Four of these grip the two yokes of a transformer core, front and rear, top and bottom. The lower pair also carries the core. One part should serve all four places.

Datum: centre of the yoke's face, which is 360 mm long and 70 mm high.
- Yoke bolts: M8 in 10.5 mm insulating sleeves, at ±38 and ±114 mm, mid-height, 5 kN each.
- Tie plates to the clamp above or below: M8 at ±234 mm, mid-height.
- Rubber mounts: level with the yoke's outer edge, 35 mm below the datum, centred ±224 mm along and 30 mm out. A 20 mm bush passes through; allow 370 N each.
- Earth stud: M6, in line with the mounts, at -170 mm.
- Cross bars 28 mm wide and 5 mm thick rest at ±196.5 mm, flush with the yoke's inner edge.
- Case walls at ±259 mm. 4,000 a year.

The yoke needs an upright plate and the mounts a level one, so the clamp is an angle: 5 mm S235, laser-cut, folded once and painted, except round the earth stud. The web is 70 mm high, like the yoke, and the flange reaches 50 mm out.

Between bolts the web bends. With 5 kN spread over each 76 mm pitch, M = 5,000 x 76/12 = 32 Nm. The web alone, less an 11 mm hole, has 59 x 25/6 = 246 mm3, so about 129 MPa; the flange helps further.

The length of 496 mm leaves 11 mm to each case wall and 14 mm beyond the centres of the tie holes. The flange has two 20 mm holes for the bushes and one of 6.4 mm for the earth stud. Notches 28.5 mm wide and 5 mm deep in the free edge take the cross bars. The web's holes are placed evenly about the middle, so the same piece works turned round or upside down.

The model, in CadQuery:

```python
"""Core clamp."""

import cadquery as cq

CLAMP_T = 5
CLEAR = {6: 8, 8: 9, 10: 11}  # clearance holes by thread
SIDES = (-1, 1)
LEG_W = 70
WINDOW_W = 75
LEG_PITCH = LEG_W + WINDOW_W
ISOLATOR_X = 224
ISOLATOR_OUT = 30
CLAMP_L, CLAMP_FLANGE, CLAMP_STUD_X, MOUNT_HOLE = 496, 50, -170, 20
CLAMP_BOLT_PITCH, CLAMP_BOLT_COUNT, YOKE_HOLE = 76, 4, 11
TIE_X = 234
LEG_PLAY = 1
FORMER_T = 2
SECONDARY_T = 13
BARRIER_T = 1
SECONDARY_IN = LEG_PLAY + FORMER_T
BARRIER_IN = SECONDARY_IN + SECONDARY_T
BLOCK_X = LEG_W / 2 + BARRIER_IN + BARRIER_T / 2
BRIDGE_X = LEG_PITCH + BLOCK_X
BRIDGE_W = 28
BRIDGE_PLAY = 0.5
STUD_HOLE = 6.4  # for the M6 earth stud

CLAMP_SECTION = [
    (0, LEG_W / 2),
    (0, -LEG_W / 2),
    (-CLAMP_FLANGE, -LEG_W / 2),
    (-CLAMP_FLANGE, CLAMP_T - LEG_W / 2),
    (-CLAMP_T, CLAMP_T - LEG_W / 2),
    (-CLAMP_T, LEG_W / 2),
]

# Bent sheet
clamp = (
    cq.Workplane("YZ")
    .polyline(CLAMP_SECTION)
    .close()
    .extrude(CLAMP_L / 2, both=True)
)
clamp = clamp.edges(cq.selectors.NearestToPointSelector((0, 0, -LEG_W / 2))).fillet(2 * CLAMP_T)
clamp = clamp.edges(
    cq.selectors.NearestToPointSelector((0, -CLAMP_T, CLAMP_T - LEG_W / 2))
).fillet(CLAMP_T)

# Holes for yoke bolts and tie plates, and bridge notches, in the upright wall
wall = cq.Workplane("XZ")
clamp = (
    clamp.copyWorkplane(wall)
    .rarray(CLAMP_BOLT_PITCH, 1, CLAMP_BOLT_COUNT, 1)
    .circle(YOKE_HOLE / 2)
    .cutBlind(CLAMP_T)
    .copyWorkplane(wall)
    .pushPoints([(s * TIE_X, 0) for s in SIDES])
    .circle(CLEAR[8] / 2)
    .cutBlind(CLAMP_T)
    .copyWorkplane(wall)
    .pushPoints([(s * BRIDGE_X, (LEG_W - CLAMP_T) / 2) for s in SIDES])
    .rect(BRIDGE_W + BRIDGE_PLAY, CLAMP_T)
    .cutBlind(CLAMP_T)
)

# Isolator and stud holes in the flange
flange = cq.Workplane("XY", origin=(0, 0, -LEG_W / 2))
clamp = (
    clamp.copyWorkplane(flange)
    .pushPoints([(s * ISOLATOR_X, -ISOLATOR_OUT) for s in SIDES])
    .circle(MOUNT_HOLE / 2)
    .cutBlind(CLAMP_T)
    .copyWorkplane(flange)
    .pushPoints([(CLAMP_STUD_X, -ISOLATOR_OUT)])
    .circle(STUD_HOLE / 2)
    .cutBlind(CLAMP_T)
)

result = clamp
```
